The front wheel of a sweeper turns in a steered fork, and this is one of its two sides. Heights are from the wheel's axle.

The wheel is 200 mm in diameter. An M12 bolt clamps the sides against a 62 mm long axle tube, 20 mm in outer diameter. Above the wheel the sides are welded to the ends of a steel crown. It is 72 mm long in the direction of travel and 12.7 mm thick, with its underside 111 mm up. The fixed steering head ends 130.5 mm up, and the fork must turn freely under it.

A step taken at full speed pushes the hub back with 6 kN, shared by both sides. Turning on rough paving pushes the tyre's foot sideways with 600 N. The machine works outdoors; 200 a year.

The backward knock is the larger force, but the sideways one decides the thickness. Clamped at both ends, a blade takes 300 N × 111 mm / 2 = 16.7 N m across its thin side. At the hub the bolt's hole leaves 39.5 mm of the 52 mm width, and 6.35 mm of S235 sees 63 MPa. Half the thickness would bring it to about 250 MPa, past the yield point of 235 MPa.

Against the knock the blade stands on edge. It widens from 52 mm at the axle to 72 mm at the crown, where 3 kN × 111 mm gives 333,000 / 5486 = 61 MPa.

It is laser-cut flat, with a round foot and a 12.5 mm hole for the bolt. The top rises 5 mm past the crown, which leaves a ledge for a fillet weld, and stays 1.8 mm below the steering head.

The part in CadQuery (millimetres):

```python
"""Fork blade. Here z is measured from the ground, so the wheel's axle is at z = 100."""

import cadquery as cq

THICK = 6.35
SLAB = 12.7
FRONT_D = 200
FORK_Z = 211
FORK_L = 72

result = (
    cq.Workplane("YZ")
    .moveTo(-26, FRONT_D / 2)
    .threePointArc((0, FRONT_D / 2 - 26), (26, FRONT_D / 2))
    .lineTo(FORK_L / 2, FORK_Z - 20)
    .lineTo(FORK_L / 2, FORK_Z + SLAB + 5)
    .lineTo(-FORK_L / 2, FORK_Z + SLAB + 5)
    .lineTo(-FORK_L / 2, FORK_Z - 20)
    .close()
    .moveTo(0, FRONT_D / 2)
    .circle(6.25)
    .extrude(THICK)
)
```
